Two columns carry the beam of a benchtop robot; this is the left one, 400 a year. It bolts against the base's side and the beam's end. Datum: the face toward the robot, its front edge (y), its foot (z). The M6 screws are driven from outside.

- Base: M6 at z 30.5, y 21.5/65/108.5, and z 97.5, y 21.5/108.5; 5 mm dowels, 7 mm proud, at z 97.5, y 10/120.
- Beam, 130 deep, top at z 536: M6 at z 404, y 21.5/65/108.5, and z 503.5, y 59; dowels at y 52.5, z 408.5/511.5.
- Cover bracket: M4 screws into this face at y 115, z 503/513.
- A 20 mm high cap above and a plate below: M4, 21 mm out, y 32.5/97.5.
- Load: 440 N upward, 169 mm ahead of the column's middle.
- At most 48 mm wide; operators brush past it.

The load bends the column front to back with 440 x 0.169 = 74 N m. A hollow section as deep as the beam, 130 mm, keeps the stress near 2 MPa. What counts is stiffness at the tool, and depth gives that cheaply. I extrude it in 6063, 42 mm wide, and saw it to 517 mm, so that the cap ends about level with the beam.

The wall toward the robot is 8 mm, since every bolt clamps through it and every dowel sits in it. The other walls are 4 mm. Bolt heads bear on the inside of the thick wall, so the outer wall has 11.5 mm holes in line for head and key. No head stands out.

Two 3 mm ribs cross the hollow. Each carries a round boss that takes the M4 threads at both ends, so cap and plate need no extra parts. The ribs lie between the bolt rows and leave the keys free.

Outside, the corners have a 20 mm radius, with nothing to catch a sleeve.

CAD program (OpenSCAD, mm):

```openscad
// Left column.

$fn = 96;
eps = 0.01;

PITCH = 0.7;  // M4, ISO metric coarse
CLEARANCE = 6.6;  // M6
DRILL_POINT = 140;
LEAD_IN = 0.5;
FRAME_DOWEL_D = 5;
SLOT_Z = 30.5;
COLUMN_W = 42;
COLUMN_D = 130;
COLUMN_H = 517;
COLUMN_R = 20;
COLUMN_HOLLOW = 5;
COLUMN_WALL = 4;
COLUMN_BACK = 8;
COLUMN_RIB = 3;
COLUMN_LINES = [58, 99.5];
BOLT_YS = [21.5, 65, 108.5];
BOLT_ACCESS = 11.5;
UPPER_BOLT_Z = 97.5;
BASE_DOWELS = [for (y = [10, COLUMN_D - 10]) [y, UPPER_BOLT_Z]];
CAP_SCREWS = [[21, 32.5], [21, 97.5]];
BEAM_Z = 466.5;
BEAM_BOLTS = [for (y = BOLT_YS) [y, -62.5], [59, 37]];
BEAM_DOWELS = [for (t = [-58, 45]) [52.5, t]];
BEAM_COVER_T = 2;
BRACKET_Z = 508;
BRACKET_HOLE = 13;
BRACKET_PITCH = 10;
SEAM_DEPTH = 0.5;

COLUMN_BOLTS = [
    for (y = BOLT_YS) [y, SLOT_Z],
    for (i = [0, 2]) [BOLT_YS[i], UPPER_BOLT_Z],
    for (b = BEAM_BOLTS) [b[0], BEAM_Z + b[1]]
];
COLUMN_DOWELS = concat(BASE_DOWELS, [for (d = BEAM_DOWELS) [d[0], BEAM_Z + d[1]]]);
BRACKET_SCREWS = [
    for (side = [-1, 1])
        [COLUMN_D - BEAM_COVER_T - BRACKET_HOLE, BRACKET_Z + side * BRACKET_PITCH / 2]
];

function arc(centre, r, start, end, steps = 32) = [
    for (i = [0 : steps])
        let (a = start + (end - start) * i / steps)
            centre + r * [cos(a), sin(a)]
];

// Blind threads, drilled two pitches deeper.
module tapped(d, depth) {
    core = d - PITCH;
    drilled = depth + 2 * PITCH;
    point = core / 2 / tan(DRILL_POINT / 2);
    translate([0, 0, -depth]) cylinder(d = d, h = depth + eps);
    rotate_extrude()
        polygon([[0, 0], [core / 2, 0], [core / 2, -drilled], [0, -drilled - point]]);
}

// A hole down from z = 0, open at both ends.
module bored(d, depth, lead_in = 0) {
    translate([0, 0, -depth - eps]) cylinder(d = d, h = depth + 2 * eps);
    if (lead_in > 0)
        translate([0, 0, -lead_in])
            cylinder(r1 = d / 2, r2 = d / 2 + lead_in + eps, h = lead_in + eps);
}

// Flat toward the robot; outside, two round corners with a shallow hollow between them.
module column_outline(inset = 0, back = 0) {
    x = COLUMN_W - COLUMN_R;
    reach = COLUMN_D / 2 - COLUMN_R;
    radius = COLUMN_R - inset;
    turn = 2 * atan(COLUMN_HOLLOW / reach);
    hollow_x = x + reach / tan(turn);
    hollow_r = reach / sin(turn) - radius;
    polygon(concat(
        [[back, inset]],
        arc([x, COLUMN_R], radius, -90, turn),
        arc([hollow_x, COLUMN_D / 2], hollow_r, 180 + turn - 0.5, 180 - turn + 0.5),
        arc([x, COLUMN_D - COLUMN_R], radius, -turn, 90),
        [[back, COLUMN_D - inset]]
    ));
}

module column_section() {
    difference() {
        union() {
            difference() {
                column_outline();
                column_outline(COLUMN_WALL, COLUMN_BACK);
            }
            for (p = CAP_SCREWS)
                translate(p) {
                    square([2 * (COLUMN_W - p[0] - COLUMN_WALL + 1), COLUMN_RIB], center = true);
                    circle(4.5);
                }
        }
        for (y = COLUMN_LINES)
            translate([0, y]) circle(SEAM_DEPTH);
    }
}

module column() {
    difference() {
        linear_extrude(COLUMN_H) column_section();
        for (p = COLUMN_BOLTS)
            translate([COLUMN_W, p[0], p[1]]) rotate([0, 90, 0]) {
                bored(BOLT_ACCESS, COLUMN_W / 2);
                bored(CLEARANCE, COLUMN_W);
            }
        for (p = BRACKET_SCREWS)
            translate([0, p[0], p[1]]) rotate([0, -90, 0])
                bored(4, COLUMN_BACK);
        for (p = COLUMN_DOWELS)
            translate([0, p[0], p[1]]) rotate([0, -90, 0])
                bored(FRAME_DOWEL_D, COLUMN_BACK, LEAD_IN);
        for (p = CAP_SCREWS) {
            translate([p[0], p[1], COLUMN_H]) tapped(4, 12);
            translate([p[0], p[1], 0]) rotate([180, 0, 0]) tapped(4, 12);
        }
    }
}

mirror([1, 0, 0]) column();
```
